A radio antenna, 64 mm thick and 443 mm tall, stands behind the top of a boat's transom. It weighs 0.6 kg, but people grab it: allow 100 N at its tip, fore and aft.

Datum: a cable gland in the transom's outer face, 23 mm across its corners, which must stay free. The antenna's seat begins 50 mm above it, measured up the transom, and its M12 stud, 23 mm long, points down, 40 mm out from the face. The antenna leans 6° further aft than the transom does.

Four M5 screws hold your part to the 8 mm skin, 23 mm to either side of the gland, 15 above and 17 below it. Constant salt spray. Ten a year.

The grab load decides the thickness. At the upper screws, 35 mm below the seat, 100 N at the tip makes 47.8 N m. A strip 66 mm wide less two 5.5 mm holes, 6 mm thick, has a modulus of 330 mm³ there and sees 145 MPa. At 5 mm it would see 209, too near the yield of stainless steel 316, so 6 mm it is.

One piece does the job, cut by laser and bent once. The back plate lies on the transom, with a 25 mm hole round the gland. The shelf is bent through 96°, which gives the antenna its extra 6°, with an inside radius of 9 mm. It is 76 mm long, so it reaches past the 64 mm base, whose inner 9 mm lies over the bend, and has a 12.5 mm hole for the stud. The width of 66 mm follows from the same base.

The part is tumbled, since hands and cable touch its edges, and passivated.

The model, in CadQuery:

```python
"""Antenna foot, lying on its back: the origin is the gland's middle in the transom's outer face, y runs up the transom and z out of it."""

import math
import cadquery as cq


def sin(degrees):
    return math.sin(math.radians(degrees))


def cos(degrees):
    return math.cos(math.radians(degrees))


def tan(degrees):
    return math.tan(math.radians(degrees))


GLAND_D = 16
ANTENNA_LEAN = 6
ANTENNA_OUT = 40
ANTENNA_SHELF = 50
ANTENNA_T = 6
ANTENNA_HOLES = [(x, s) for x in (-23, 23) for s in (-17, 15)]

width, t, r, corner = 66, ANTENNA_T, 9, 6
base = (-29, ANTENNA_SHELF)
length, angle = 76, 90 + ANTENNA_LEAN

leg = cq.Plane(origin=(0, base[1], 0), xDir=(1, 0, 0), normal=(0, -sin(angle), cos(angle)))
tip_outer = leg.toWorldCoords((0, length, 0))
tip_inner = leg.toWorldCoords((0, length, t))
bend_outer = (base[1], 0)
bend_inner = (base[1] - t * tan(angle / 2), t)

sheet = (
    cq.Workplane("YZ")
    .workplane(offset=-width / 2)
    .polyline([
        (base[0], 0),
        bend_outer,
        (tip_outer.y, tip_outer.z),
        (tip_inner.y, tip_inner.z),
        bend_inner,
        (base[0], t),
    ])
    .close()
    .extrude(width)
)
sheet = sheet.edges(cq.selectors.NearestToPointSelector((0, *bend_outer))).fillet(r + t)
sheet = sheet.edges(cq.selectors.NearestToPointSelector((0, *bend_inner))).fillet(r)
sheet = sheet.edges("|Z").fillet(corner)
sheet = sheet.edges(cq.selectors.ParallelDirSelector(leg.zDir)).fillet(corner)

sheet = sheet.cut(cq.Workplane("XY").circle((GLAND_D + 9) / 2).extrude(t))
sheet = sheet.cut(cq.Workplane("XY").pushPoints(ANTENNA_HOLES).circle(5.5 / 2).extrude(t))
sheet = sheet.cut(cq.Workplane(leg).center(0, ANTENNA_OUT).circle(12.5 / 2).extrude(t))

result = sheet
```
